- Holds an 80 x 80 x 25 axial fan upright on an instrument's floor, where it draws air through a duct from a heat sink.
- Datum: the floor point under the fan's axis, in the fan's mounting plane. The fan stands in front of this plane with its axis 83 high; its four 4.3 holes lie on a 71.5 square.
- The 3 mm floor has two 4.5 holes for M4 screws from below, 13 and 31 to the left of the axis and 9 in front of the plane.
- An air pump takes the floor from 2 to 68 to the right of the axis, 1.5 to 19.5 in front of the plane and 37 high.
- A power supply, 30 high, starts 2.5 behind the plane.
- The foot of the instrument's end wall, 2 thick, covers the floor from 39 to the left of the axis outward.
- The fan weighs 74 g and pulls a light rubber duct along. Indoor air, warm and dry.

Little force acts here; the neighbours decide the shape. With 2.5 mm free behind the mounting plane, the stand must be thin there and its foot must turn forward, under the fan. So it is one piece of 2 mm galvanised steel, laser-cut, with a single bend.

The air pump fills the floor right of the axis. The leg therefore stands off centre, from 6 to 38 on the left, which leaves 8 to the pump and 1 to the end wall's foot. Its 18 mm foot takes two M4 clinch nuts, so the screws can be driven from under the floor once the fan is in.

The upper part is an 84 mm square with a 76 mm opening. That clears nearly the whole air path and still leaves a rim of 4 at the narrowest. The fan's 4.5 mm holes have 4 of metal outside them. The 32 mm wide leg is ample for 74 g.

CAD program (build123d, mm):

```python
"""Fan stand. x runs to the right, y to the back and z up; the brief's datum lies at (-122, 43, 3)."""

from build123d import *

CLEAR = {3: 3.4, 4: 4.5, 5: 5.3}
CLINCH_HOLE = {3: 4.2, 4: 5.4}
SHEET = 2
BASE_T = 3
FAN_SIDE = 80
FAN_HOLES = 71.5
FAN_DEEP = 25
WALL_FOOT = 18
CELL_X = -122
MOUNT_H = 15
MASS = (100, 150, 25)
MASS_Z = BASE_T + MOUNT_H
SINK_L = 100
SINK_Y = -70
FAN_RISE = 43
DUCT_L = 37
CELL_FAN, STAND_Y = (CELL_X, MASS_Z + MASS[2] + FAN_RISE), SINK_Y + SINK_L / 2 + 1 + DUCT_L + FAN_DEEP
STAND_SIDE, STAND_LEG, STAND_BOLTS = 84, (CELL_X - 38, CELL_X - 6), [(CELL_X + x, STAND_Y - 9) for x in (-31, -13)]
X, Y, Z = Vector(1, 0, 0), Vector(0, 1, 0), Vector(0, 0, 1)
HANGING = (Align.CENTER, Align.CENTER, Align.MAX)
CUT = Mode.SUBTRACT


def corners(a, b, about=(0, 0)):
    return [(about[0] + i * a, about[1] + j * b) for i in (-1, 1) for j in (-1, 1)]


def on_y(y, points):
    return [(x, y, z) for x, z in points]


def on_z(z, points):
    return [(x, y, z) for x, y in points]


def facing(point, way):
    return Plane(origin=point, z_dir=way).location


def section_y(y):
    """The sketch plane x, z at that y; it is extruded with dir=Y."""
    return Plane.XZ.offset(-y)


def outline(points, mode=Mode.ADD):
    turn = sum(a[0] * b[1] - a[1] * b[0] for a, b in zip(points, points[1:] + points[:1]))
    return Polygon(*(points if turn > 0 else points[::-1]), align=None, mode=mode)


def drilled(points, way, diameter, depth):
    """Holes that enter at the points, from the side that way points to."""
    with Locations(*[facing(p, way) for p in points]):
        Cylinder(diameter / 2, depth, align=HANGING, mode=CUT)


def sheet_section(path, t):
    """A folded section: the metal lies left of the path, and inside radii are one thickness."""
    points = [Vector(*p) for p in path]
    lefts = [Z.cross((b - a).normalized()) for a, b in zip(points, points[1:])]
    mitres = [lefts[0], *[(a + b) / (1 + a.dot(b)) for a, b in zip(lefts, lefts[1:])], lefts[-1]]
    others = [p + m * t for p, m in zip(points, mitres)]
    with BuildSketch() as section:
        outline([(p.X, p.Y) for p in points + others[::-1]])
        for k, (a, b) in enumerate(zip(lefts, lefts[1:]), 1):
            outer, inner = (points[k], others[k]) if a.cross(b).Z > 0 else (others[k], points[k])
            fillet(section.vertices().sort_by_distance(outer)[0], 2 * t)
            fillet(section.vertices().sort_by_distance(inner)[0], t)
    return section.sketch


def folded(axis, span, path, t):
    """Sheet folded about lines along the axis; the path is in (y, z), (x, z) or (x, y)."""
    plane, way = {"x": (Plane.YZ.offset(span[0]), X), "y": (section_y(span[0]), Y), "z": (Plane.XY.offset(span[0]), Z)}[axis]
    extrude(plane * sheet_section(path, t), amount=span[1] - span[0], dir=way)


with BuildPart() as stand:
    folded("x", STAND_LEG, [(STAND_Y + SHEET - WALL_FOOT, BASE_T), (STAND_Y + SHEET, BASE_T), (STAND_Y + SHEET, CELL_FAN[1])], SHEET)
    with BuildSketch(section_y(STAND_Y)):
        with Locations(CELL_FAN):
            RectangleRounded(STAND_SIDE, STAND_SIDE, 4)
    extrude(amount=SHEET, dir=Y)
    drilled(on_y(STAND_Y, [CELL_FAN]), -Y, FAN_SIDE - 4, SHEET)
    drilled(on_y(STAND_Y, corners(FAN_HOLES / 2, FAN_HOLES / 2, CELL_FAN)), -Y, CLEAR[4], SHEET)
    drilled(on_z(BASE_T, STAND_BOLTS), -Z, CLINCH_HOLE[4], SHEET)

result = stand.part
```
